Potted plants ride on this shelf, two to a robot and 100 a year. Each carries 20 kg, spread out, through braking at 0.3 g.

From the shelf's centre, x along the robot: four 16 mm posts stand at x = ±320, y = ±204, joined through the shelf by M8 studs or screws. Two channel ribs, 20 mm wide and 436 mm long, are welded across the underside at x = ±110.

Fifteen 120 mm pots should fit between the posts, in five rows of three. The shelf may reach 360 mm from the centre lengthwise and 250 sideways.

The lower of the two also carries three button brackets under its ends, each on two M4 screws 32 mm apart. The screws lie at x = 320, centred on y = -160, and at x = -320, centred on y = 160 and y = 90. We want one part number. Pots are watered in place, and people load by hand.

Pots must neither slide off nor stand in water, so the shelf is a shallow tray with open corners and four drain holes. It is 2.5 mm 5052 aluminium, 680 x 450 mm, laser cut, with four lips bent up to 13 mm.

The long lips are also its beams between the posts. With 200 N spread over 640 mm the bending moment is 16 N m. Floor and two lips together have a section modulus of about 278 mm³ at the lips' tops, so the stress is 58 MPa and the sag about 3 mm. The ribs stiffen it crosswise.

A 6 mm square is cut from each corner. It relieves the place where two bends meet and lets water out at the ends. That alone would not drain the middle: under its full load the floor sags about 3 mm below the corners, so water would stand there up to 3 mm deep, and pots would stand in it. The floor therefore has four 8 mm drain holes at x = ±60, y = ±60, which lie between the fifteen pots and clear of the ribs. The sag there is only about 0.1 mm less than at mid-length, so little more than a film stays.

The posts' studs and screws pass 9 mm holes. The six 4.5 mm bracket holes are in both shelves, as one part number costs less than the spare holes do. Exposed edges are broken 0.3 mm before bending, and the shelf is powder coated black once its ribs are on.

CAD program (FreeCAD, mm):

```python
"""Shelf. A tray: its lips keep the pots on when the brakes close. Its open corners drain its ends, and four holes its middle, which sags under load."""

import math

import FreeCAD as App
import Part
from FreeCAD import Vector

TUBE = 30
FRAME_IN = 189
RAIL_Y = FRAME_IN + TUBE / 2
CLEAR = {3: 3.4, 4: 4.5, 5: 5.5, 6: 6.6, 8: 9}  # clearance holes
EDGE_BREAK = 0.3  # of the cut edges that a hand meets; sheets too large for the tumbler are brushed before they are bent
POST_X = (-305, 335)
SHELF = (680, 450)
SHELF_T = 2.5
SHELF_LIP = 13
SHELF_NOTCH = 2 * SHELF_T + 1  # relieves each corner, where two bends meet
DRAIN_D = 8
DRAIN_PITCH = (120, 120)  # the drains lie between the pots, and clear of the ribs
STOP_Y = 160
STOP_SCREW = (20, 32)
RELEASE_Y = 90  # the brake release button, beside the rear stop button, under the thumb of whoever pushes the robot
SIDES = (1, -1)  # left, right


def strip(across, along, lip, t):
    """A sheet on z = 0, bent up at both ends of x; the inside radius is t."""
    a = across / 2
    r = 2 * t
    c = a - r  # the centres of the bends are at x = -c and x = c, z = r

    def p(x, z):
        return Vector(x, -along / 2, z)

    def line(start, end):
        return Part.LineSegment(p(*start), p(*end)).toShape()

    def bend(side, radius):
        k = radius * math.sqrt(0.5)
        return Part.Arc(p(side * (c + radius), r), p(side * (c + k), r - k), p(side * c, r - radius)).toShape()

    section = Part.Wire([
        line((-a, lip), (-a, r)),
        bend(-1, r),
        line((-c, 0), (c, 0)),
        bend(1, r),
        line((a, r), (a, lip)),
        line((a, lip), (a - t, lip)),
        line((a - t, lip), (a - t, r)),
        bend(1, r - t),
        line((c, t), (-c, t)),
        bend(-1, r - t),
        line((-a + t, r), (-a + t, lip)),
        line((-a + t, lip), (-a, lip)),
    ])
    return Part.Face(section).extrude(Vector(0, along, 0))


def break_edges(sheet, t, edge):
    """Chamfers the outline and the holes of the sheet, on both faces."""
    def across(e):
        return abs(e.Length - t) < 1e-3

    cuts = [f for f in sheet.Faces if any(across(e) for e in f.Edges)]
    return sheet.makeChamfer(edge, [e for f in cuts for e in f.Edges if not across(e)])


def corners(w, h):
    return [(i * w / 2, j * h / 2) for i in (-1, 1) for j in (-1, 1)]


def pan(length, width, lip, t, notch):
    """A sheet on z = 0 with four lips bent up, and open corners."""
    lengthwise = strip(length, width - 2 * notch, lip, t)
    crosswise = strip(width, length - 2 * notch, lip, t).rotated(Vector(0, 0, 0), Vector(0, 0, 1), 90)
    return lengthwise.fuse(crosswise).removeSplitter()


def holes(points, diameter):
    """Cutters through the sheet."""
    return [Part.makeCylinder(diameter / 2, SHELF_T + 2, Vector(x, y, -1)) for x, y in points]


SCREW_X = SHELF[0] / 2 - STOP_SCREW[0]
STOP_PLACES = [(s * SCREW_X, -s * STOP_Y) for s in SIDES]  # front and rear, on a shelf
RELEASE_PLACE = (-SCREW_X, RELEASE_Y)
STOP_SCREWS = [(x, y + s * STOP_SCREW[1] / 2) for x, y in [*STOP_PLACES, RELEASE_PLACE] for s in SIDES]

shelf = pan(*SHELF, SHELF_LIP, SHELF_T, SHELF_NOTCH)
shelf = shelf.cut(holes(corners(*DRAIN_PITCH), DRAIN_D))
shelf = break_edges(shelf, SHELF_T, EDGE_BREAK)
shelf = shelf.cut(
    holes(corners(POST_X[1] - POST_X[0], 2 * RAIL_Y), CLEAR[8])
    + holes(STOP_SCREWS, CLEAR[4])
)

result = shelf
Part.show(result)
```
